- Holds a safety scanner out beyond the corner of a driverless platform, so that it sees along the end and the side.
- Datum: the frame's side face and the floor. Two M10 threads, one above the other, are 190 and 220 mm high.
- The scanner's axis is 394 mm out from that face and 48 mm further toward the platform's end than the threads. It looks diagonally outward, at 45 degrees.
- Behind the scanner is a guard plate, its back 59 mm from the axis. Two M6 screws go through it into the scanner, 36 mm apart and 200 mm high.
- Scanner and guard weigh about 2.2 kg. The beam must stay steady even when the empty platform stops at 5 m/s².
- The scanner sweeps a plane 150 mm high, which must stay free.
- 60 a year, indoors.

Weight is no problem here; sway is. I use one strip of 8 mm S355, laser cut and folded twice, standing on edge so that it is stiff against sagging.

The first fold makes a foot on the frame with two 11 mm holes. The second turns a tab to 45 degrees, parallel to the guard's back, with two 6.6 mm holes. The scanner's direction then comes from the fold, with no wedge or adjuster.

The web is 60 mm high at the frame, where the moment is greatest, and tapers to 26 mm before the tab. Everything stays above 175 mm, clear of the beam.

Sideways the strip is only 8 mm thick. At 5 m/s² scanner and guard push with 11 N. Even reckoned with the narrow section all along its 394 mm, the tip moves less than 1 mm. Powder coat protects it.

CAD program (CadQuery, mm):

```python
"""Outrigger. A tapered web with a foot on the frame and a tab behind the scanner; drawn in its place.

The origin is the platform's middle, on the floor: x runs toward its end, z up, and the frame's side face is at y = -556.
"""

import math

import cadquery as cq

CLEAR = {3: 3.2, 4: 4.5, 5: 5.5, 6: 6.6, 8: 9, 10: 11, 12: 13.5, 16: 17.5, 20: 22}
FRAME_X = 2112
FRAME_Y = 556
ARM_SHEET = 5
OUTRIGGER_T = 8
SCANNER_AT = (2222, -950)
SCANNER_BACK = 54
SCANNER_SCREW_Z = 200
SCANNER_SCREWS = 36
OUTRIGGER_SCREWS, OUTRIGGER_Z, OUTRIGGER_NECK = ((2174, 190), (2174, 220)), (175, 235), 26


def bend_radius(thick):
    return thick if thick < 3 else 1.5 * thick


SCANNER_PLACE = cq.Plane(origin=(*SCANNER_AT, 0), xDir=(1, 1, 0), normal=(0, 0, 1))  # it looks along its -y

tab, web = (SCANNER_PLACE.toWorldCoords((x, SCANNER_BACK + ARM_SHEET, 0)) for x in (-34, 52))
tab_back = SCANNER_PLACE.toWorldCoords((-34, SCANNER_BACK + ARM_SHEET + OUTRIGGER_T, 0))
low, high = OUTRIGGER_Z
foot_end = OUTRIGGER_SCREWS[0][0] - 20

# corners of the bent sheet, on its outer and inner face
outer = [(web.x, web.y), (web.x, -FRAME_Y)]
inner = [
    (web.x - OUTRIGGER_T, web.y + OUTRIGGER_T * math.tan(math.radians(22.5))),
    (web.x - OUTRIGGER_T, -FRAME_Y - OUTRIGGER_T),
]

part = (
    cq.Workplane("XY", origin=(0, 0, low))
    .polyline([
        (tab.x, tab.y),
        *outer,
        (foot_end, -FRAME_Y),
        (foot_end, -FRAME_Y - OUTRIGGER_T),
        *inner[::-1],
        (tab_back.x, tab_back.y),
    ])
    .close()
    .extrude(high - low)
)
for corners, radius in ((outer, bend_radius(OUTRIGGER_T) + OUTRIGGER_T), (inner, bend_radius(OUTRIGGER_T))):
    for x, y in corners:
        part = part.edges(cq.selectors.NearestToPointSelector((x, y, (low + high) / 2))).fillet(radius)

taper = (
    cq.Workplane("YZ", origin=(FRAME_X, 0, 0))
    .polyline([
        (-FRAME_Y - 30, low),
        (web.y + 60, high - OUTRIGGER_NECK),
        (web.y + 30, SCANNER_SCREW_Z - 14),
        (tab.y - 20, SCANNER_SCREW_Z - 14),
        (tab.y - 20, low),
    ])
    .close()
    .extrude(200)
)

frame_holes = (
    cq.Workplane("XZ", origin=(0, -FRAME_Y, 0))
    .pushPoints(OUTRIGGER_SCREWS)
    .circle(CLEAR[10] / 2)
    .extrude(2 * OUTRIGGER_T)
)

scanner_holes = (
    cq.Workplane(cq.Plane(
        origin=SCANNER_PLACE.toWorldCoords((0, SCANNER_BACK + ARM_SHEET, SCANNER_SCREW_Z)),
        xDir=(-1, -1, 0),
        normal=(-1, 1, 0),
    ))
    .pushPoints([(s * SCANNER_SCREWS / 2, 0) for s in (-1, 1)])
    .circle(CLEAR[6] / 2)
    .extrude(OUTRIGGER_T + 1)
)

result = part.cut(taper).cut(frame_holes).cut(scanner_holes)
```
